- Opens a rod lock by hand when there is no air. It screws into the lock's air port and pushes a piston inward; later an air fitting replaces it.
- Datum: the outer face round the port.
- Port: M5 thread through a 5 mm aluminium wall.
- Piston: hardened and flat, starts at the wall's inner side. It must go in 9 and would jam its parts at 9.28, so the bolt needs a definite stop.
- Force on the piston: up to 260 N.
- O-ring 6.5x1 keeps dirt and damp out at the datum face.
- Turned with an ordinary spanner.
- 6,000 a year, one with each cylinder.

The tip has to end 5 + 9 = 14 below the port's face, and something solid must stop it there. A collar, 7 across and 0.8 high, lands on the face 0.28 before the piston would jam. It also sits inside the O-ring and sets its squeeze: a 1 mm cord in a 0.8 gap gives 20%.

The shank is therefore 14.8 long under the hexagon, with M5 thread and a 3.9 relief below the collar so that the thread screws fully home. From the wall to the end is 9 / 0.8 = 11¼ turns.

The tip is flat and 3.8 across. At 260 N it presses with 23 MPa, so it needs no hardening. I turn the bolt from 10 mm hexagon bar in 303 stainless, which gives the spanner flats without milling and does not rust in the port.

CAD program (CadQuery, mm):

```python
"""Release bolt. z = 0 is the hexagon's underside and the shank points to -z; screwed home, the port's face is at z = -0.8."""

from math import cos, radians, tan
import cadquery as cq

AIR_THREAD = 5
CAP_WALL = 5
RELEASE_TRAVEL = 9
HEX_AF, HEX_H, HEX_GAP = 10, 5, 0.8
COLLAR_D, RELEASE_RELIEF = 7, (3.9, -HEX_GAP - 1, -HEX_GAP)
RELEASE_BOLT_L = HEX_GAP + CAP_WALL + RELEASE_TRAVEL


def stub(d, root, end, bevel=0.5):
    """Profile of a round shank, from its chamfered end to its root."""
    return [(d - 2 * bevel, end), (d, end - bevel if end > root else end + bevel), (d, root)]


RELEASE_SHANK = [*stub(AIR_THREAD, -HEX_GAP, -RELEASE_BOLT_L, 0.6), (COLLAR_D, -HEX_GAP), (COLLAR_D, 0)]


def section(profile):
    """The closed profile, to revolve about z."""
    return cq.Workplane("XZ").polyline([(d / 2, z) for d, z in profile]).close()


def to_axis(profile):
    """The section between a profile and the axis."""
    return section([(0, profile[0][1]), *profile, (0, profile[-1][1])])


def band(d, start, end, other_d):
    """The section of a groove or plain ring between two diameters."""
    return section([(d, start), (other_d, start), (other_d, end), (d, end)])


def hexagon_bevels(across, height):
    """The profile that takes a hexagon's corners off at 30 degrees at both ends."""
    drop = across * 0.1 * tan(radians(30))
    return [(0.97 * across, 0), (1.17 * across, drop), (1.17 * across, height - drop), (0.97 * across, height)]


def hexagon(across, height):
    bevels = to_axis(hexagon_bevels(across, height)).revolve(360, (0, 0, 0), (0, 1, 0))
    return cq.Workplane("XY").polygon(6, across / cos(radians(30))).extrude(height).intersect(bevels)


result = (
    hexagon(HEX_AF, HEX_H)
    .union(to_axis(RELEASE_SHANK).revolve(360, (0, 0, 0), (0, 1, 0)))
    .cut(band(*RELEASE_RELIEF, HEX_AF).revolve(360, (0, 0, 0), (0, 1, 0)))
)
```
